- Stops liquid on a shaker's top cover from running down a hole through which a moving column passes.
- Datum: centre of the hole, top face of the cover.
- The cover is 2 mm aluminium sheet and the hole is 36 mm across.
- The column is 19 mm across and circles the hole's centre at a radius of 1.8 mm, up to 2,500 times a minute. It must never touch.
- A flat rubber ring on the column, 33 mm across, moves with it. Its underside is 3.8 mm above the cover.
- Screw heads circle under the hole, 6 mm below the datum.
- Fitted by hand from above, without glue or tools.
- Spills are water, detergent and 70% ethanol.
- Each machine has four, so 8,000 a year.

A raised rim round the hole makes a small dam, and the ring on the column acts as its roof. The collar stands 3.5 mm above the cover, which leaves 0.3 mm under the ring.

The bore is 26.2 mm. The column reaches 9.5 + 1.8 = 11.3 mm from the centre, so 1.8 mm stays free at the closest point. The ring still covers the bore's edge by 1.6 mm on its short side.

Moulded EPDM stands the liquids and bends enough to be buttoned in. A groove, 2 mm wide and 36 mm across, takes the edge of the sheet. The lip below it is 41 mm across, so it must fold to pass the hole and then holds by itself. It tapers to 38 mm at the bottom to start it in, and ends 2 mm above the screw heads.

On top the flange is 46 mm across and seals on a 5 mm band. Its outer edge is rounded, for easy wiping.

The part in build123d (millimetres):

```python
"""Collar."""

from build123d import *

THROW = 1.8  # half the orbit
SHEET = 2
COLLAR_D = 46
COLLAR_H = 3.5
COLLAR_HOLE = 36
COLUMN_D = 19


def outline(*corners):
    """A face through (x, y) corners, anticlockwise; a third number rounds its corner."""
    face = Face(Wire.make_polygon([c[:2] for c in corners]))
    for x, y, r in (c for c in corners if len(c) == 3):
        face = face.fillet_2d(r, [face.vertices().sort_by_distance((x, y, 0))[0]])
    return face


def section(*corners):
    """An outline of (radius, height) corners, to be revolved about z."""
    return Plane.XZ * outline(*corners)


bore, neck, rim = COLUMN_D / 2 + 2 * THROW, COLLAR_HOLE / 2, COLLAR_D / 2
with BuildPart() as collar:
    revolve(section((bore, -SHEET - 2), (neck + 1, -SHEET - 2), (neck + 2.5, -SHEET - 0.6), (neck + 2.5, -SHEET), (neck, -SHEET), (neck, 0),
                    (rim, 0), (rim, COLLAR_H, 3), (bore, COLLAR_H)), Axis.Z)

result = collar.part
```
